- Keeps a 200 g battery pack from rattling in a floor robot when it crosses sills.
- Datum: the hatch's flat inner face, which closes the battery bay from below.
- The pack's two lower cells run lengthwise, 18.5 mm apart, with their lowest lines 2 mm above the hatch. The sleeve between them lies 0.8 mm higher.
- The pack's top touches the bay's roof.
- Pack 37 × 69.5 mm in plan; bay opening 38.8 × 71.2 mm.
- The hatch is swung in from one edge, and is opened only to change the battery.
- 100,000 a year.

The gap is 2 mm, and it varies with the cells, the bay and the hatch. A moulded rib would be either loose or tight, so I take soft foam, 3 mm thick. Under the cells it is squeezed by a third and pushes the pack against the roof. Between them it still has 2.8 mm of room, so it touches the sleeve lightly.

The cushion is a plain rectangle, 32 × 60 mm, die-cut from sheet. It reaches well past both cell lines. It also stays 3.4 mm inside the long sides of the bay opening and more than 5 mm inside the ends, so it isn't pinched when the hatch swings in. Corners of 2 mm radius are less likely to peel.

The part in build123d (millimetres):

```python
"""Battery foam."""

import math
from build123d import *

CUT = Mode.SUBTRACT


def outline(corners, z=0, inset=0):
    """A closed wire through corners (x, y) or (x, y, radius), moved inward by inset."""
    if sum(a[0] * b[1] - a[1] * b[0] for a, b in zip(corners, [*corners[1:], corners[0]])) < 0:
        corners = corners[::-1]
    points, bends = [Vector(c[0], c[1], z) for c in corners], []
    for k, corner in enumerate(corners):
        arrive, leave = (points[k] - points[k - 1]).normalized(), (points[(k + 1) % len(points)] - points[k]).normalized()
        half = math.atan2(arrive.cross(leave).Z, arrive.dot(leave)) / 2
        inward, convex = Vector(0, 0, 1).cross(arrive + leave).normalized(), math.copysign(1, half)
        tip = points[k] + inward * inset / math.cos(half)
        radius = max(corner[2] - inset * convex, 0.2) if corner[2:] and corner[2] else 0
        run = radius * abs(math.tan(half))
        bends.append((tip - arrive * run, tip + inward * convex * radius * (1 / math.cos(half) - 1), tip + leave * run))
    edges = []
    for bend, following in zip(bends, [*bends[1:], bends[0]]):
        if (bend[0] - bend[2]).length > 1e-6:
            edges.append(Edge.make_three_point_arc(*bend))
        edges.append(Edge.make_line(bend[2], following[0]))
    return Wire(edges)


def rectangle(x0, x1, y0, y1, radius=0):
    return [(x0, y0, radius), (x1, y0, radius), (x1, y1, radius), (x0, y1, radius)]


def centred(length, width, radius=0, x=0, y=0):
    return rectangle(x - length / 2, x + length / 2, y - width / 2, y + width / 2, radius)


outer = centred(32, 60, 2)
thickness = 3
inner = None

with BuildPart() as sheet:
    with BuildSketch():
        add(Face(outline(outer)))
        if inner:
            add(Face(outline(inner)), mode=CUT)
    extrude(amount=thickness)

result = sheet.part
```
